On top of a turning drum rides a second drive; this part joins them. Heights run from the drum's face, x and y from its axis.

- Drum: four M4 holes at 38 mm radius, 45 degrees off the axes, and a 3.02 mm dowel hole at (38, 0). The shaft is 31.97 mm across and ends at height 10.5.
- A rope's ball end lies in an open pocket in the drum's face, 10 mm wide, from (-35.5, -14.4) to (-31.6, 7.2). It must not escape.
- A yoke bolts on top with M4 screws at (-11, ±53), (22, -50) and (53, -10), and 3 mm dowels at (3, -53) and (54, 5). It passes over a fixed plate whose top is at height 12.35.
- That fixed plate's inner edge stands 63.4 mm from the axis.
- A 5 mm pin circles above at 25 mm radius, its tip at height 15.5. It works from -80 to +50 degrees and must be stopped just beyond, at 7 N m.
- 300 a year.

The fixed plate sets both main sizes. A thickness of 13.2 mm lifts the yoke 0.85 mm over it, and a radius of 62.5 mm turns 0.9 mm inside its edge.

It is milled from 6061 plate. The 32 mm bore and the dowel holes share a set-up, since they place the second drive relative to the shaft. On the -x side the disc narrows to a nose that ends at x = -53, which still covers the whole ball pocket. No separate lid is needed.

The four M4 screws into the drum are counterbored, so the yoke lies flat over them. The yoke's own screws go into threads through the full thickness.

The stops are two 5 mm dowels pressed 8 mm deep, at 25 mm radius and -92.5 and 62.5 degrees. Two 5 mm pins touch when 11.5 degrees apart, so contact comes 1 degree past each end of travel. At 7 N m each takes 7/0.025 = 280 N.

The model, in FreeCAD:

```python
"""Carrier plate."""

from math import cos, radians, sin, sqrt

import FreeCAD as App
import Part
from FreeCAD import Vector


def polar(r, angle):
    return (r * cos(radians(angle)), r * sin(radians(angle)))


def circle_of(r, count, first=0):
    return [polar(r, first + k * 360 / count) for k in range(count)]


SWING = 20  # where in the second drive's travel, SWING_IN to SWING_OUT, the circling pin stands at 0 degrees
SWING_IN, SWING_OUT = -60, 70
REACH = (SWING_IN - SWING, SWING_OUT - SWING)
CLEAR = {2.5: 2.9, 3: 3.4, 4: 4.5, 5: 5.5}
COUNTERBORE = {3: (6, 3.2), 4: (7.5, 4.2)}
TIGHT = 0.02
DOWEL_D, DOWEL_L = 3, 10
DOWEL_TIGHT = DOWEL_D - TIGHT
DOWEL_DEPTH = DOWEL_L / 2 + 1
LEAD_IN = 0.3
HUB_SEAT_D = 32
CARRIER_Z = 135.5
STOP_D = 5
STOP_TIGHT = STOP_D - TIGHT
ARM_STOP_R, ARM_STOP_L, ARM_STOP_OUT, ARM_STOP_GAP = 25, 16, 8, 12.5
ARM_STOPS = [polar(ARM_STOP_R, a) for a in (REACH[0] - ARM_STOP_GAP, REACH[1] + ARM_STOP_GAP)]
CARRIER_R = 62.5
YOKE_Z = 148.7
CARRIER_SCREWS, CARRIER_DOWEL = circle_of(38, 4, 45), polar(38, 0)
RAIL_END = -20
YOKE_SCREWS, YOKE_DOWELS = [(-11, 53), (-11, -53), (22, -50), (53, -10)], [(3, -53), (54, 5)]


def drill(shape, z, points, d, depth):
    """Holes down from a face at height z."""
    return shape.cut([Part.makeCylinder(d / 2, depth, Vector(x, y, z - depth)) for x, y in points])


def counterbore(shape, z, points, d, depth):
    shape = drill(shape, z, points, CLEAR[d], depth)
    return drill(shape, z, points, *COUNTERBORE[d])


def bore(shape, d, depth):
    """A hole up from the origin, with a lead-in at its mouth."""
    shape = shape.cut(Part.makeCylinder(d / 2, depth))
    return shape.cut(Part.makeCone(d / 2 + LEAD_IN, d / 2, LEAD_IN))


t, rim = YOKE_Z - CARRIER_Z, sqrt(CARRIER_R ** 2 - RAIL_END ** 2)
arc = Part.Arc(Vector(RAIL_END, -rim, 0), Vector(CARRIER_R, 0, 0), Vector(RAIL_END, rim, 0)).toShape()
sides = Part.makePolygon([
    Vector(RAIL_END, rim, 0),
    Vector(-53, 24, 0),
    Vector(-53, -24, 0),
    Vector(RAIL_END, -rim, 0),
])
part = Part.Face(Part.Wire([arc] + sides.Edges)).extrude(Vector(0, 0, t))
corners = [e for e in part.Edges if e.BoundBox.XMax < -52.9 and e.BoundBox.ZLength > t / 2]
part = part.makeFillet(6, corners)

part = bore(part, HUB_SEAT_D, t)
part = counterbore(part, t, CARRIER_SCREWS, 4, t)
part = drill(part, t, [CARRIER_DOWEL], DOWEL_TIGHT, t)
part = drill(part, t, YOKE_SCREWS, 4, t)
part = drill(part, t, YOKE_DOWELS, DOWEL_TIGHT, DOWEL_DEPTH)
part = drill(part, t, ARM_STOPS, STOP_TIGHT, ARM_STOP_L - ARM_STOP_OUT + 1)

result = part
Part.show(result)
```
